- Needed: 1,500 a year, to shield a cable on the outside of a robot's arm from knocks.
- Datum: the arm's flat pad; x across from its middle, z along the arm, height out from the pad.
- The cable conduit is 27 mm thick, with its centre 24 mm above the pad.
- Two clamps hold it at z = 226 and 346. Each is 52 mm wide, 20 along the arm and 44 high.
- Four spacers, 45 mm high with M5 threads, stand at x = ±22, z = 252 and 320.
- The arm is up to about 95 mm wide here, and its edges fall away below the pad.
- The cable enters and leaves along z.
- A person may lean on it with 200 N. Oil mist and coolant.

The guard must cover the top and both sides and leave the ends open for the cable. A channel does that with two folds, so it is laser cut from 2 mm DC01, bent and powder coated.

It lies on the spacers, 1 mm above the clamps. Its length of 144 mm, from z = 214 to 358, covers both clamps with 2 mm to spare at each end. At 96 mm wide it leaves 20 mm beside each clamp, so the sides don't touch the cable when pushed.

The sides are 56 mm deep overall. They reach 9 mm past the pad's plane, which closes the gap that a swinging part could hook into. The inner bend radius equals the sheet's thickness.

Four 5.5 mm holes take the screws from outside, so the guard comes off without touching the clamps.

The model, in CadQuery:

```python
"""Arm guard. X is across the arm, Y is the brief's z, and Z = 0 is the underside of the top, 45 mm out from the pad."""

import cadquery as cq


def grid(xs, ys):
    return [(x, y) for x in xs for y in ys]


M5_CLEAR = 5.5
GUARD_POSTS = grid((-22, 22), (252, 320))
GUARD_SPAN, GUARD_HALF, GUARD_DEPTH, GUARD_T = (214, 358), 48, 56, 2
GUARD_FLAT = GUARD_HALF - 2 * GUARD_T

t = GUARD_T
low = t - GUARD_DEPTH
inner = GUARD_HALF - t

piece = (
    cq.Workplane("XZ", origin=(0, GUARD_SPAN[1], 0))
    .moveTo(-GUARD_HALF, low)
    .lineTo(-GUARD_HALF, -t)
    .tangentArcPoint((-GUARD_FLAT, t), relative=False)
    .lineTo(GUARD_FLAT, t)
    .tangentArcPoint((GUARD_HALF, -t), relative=False)
    .lineTo(GUARD_HALF, low)
    .lineTo(inner, low)
    .lineTo(inner, -t)
    .tangentArcPoint((GUARD_FLAT, 0), relative=False)
    .lineTo(-GUARD_FLAT, 0)
    .tangentArcPoint((-inner, -t), relative=False)
    .lineTo(-inner, low)
    .close()
    .extrude(GUARD_SPAN[1] - GUARD_SPAN[0])
)

result = (
    piece.faces(">Z")
    .workplane(origin=(0, 0, t))
    .pushPoints(GUARD_POSTS)
    .hole(M5_CLEAR)
)
```
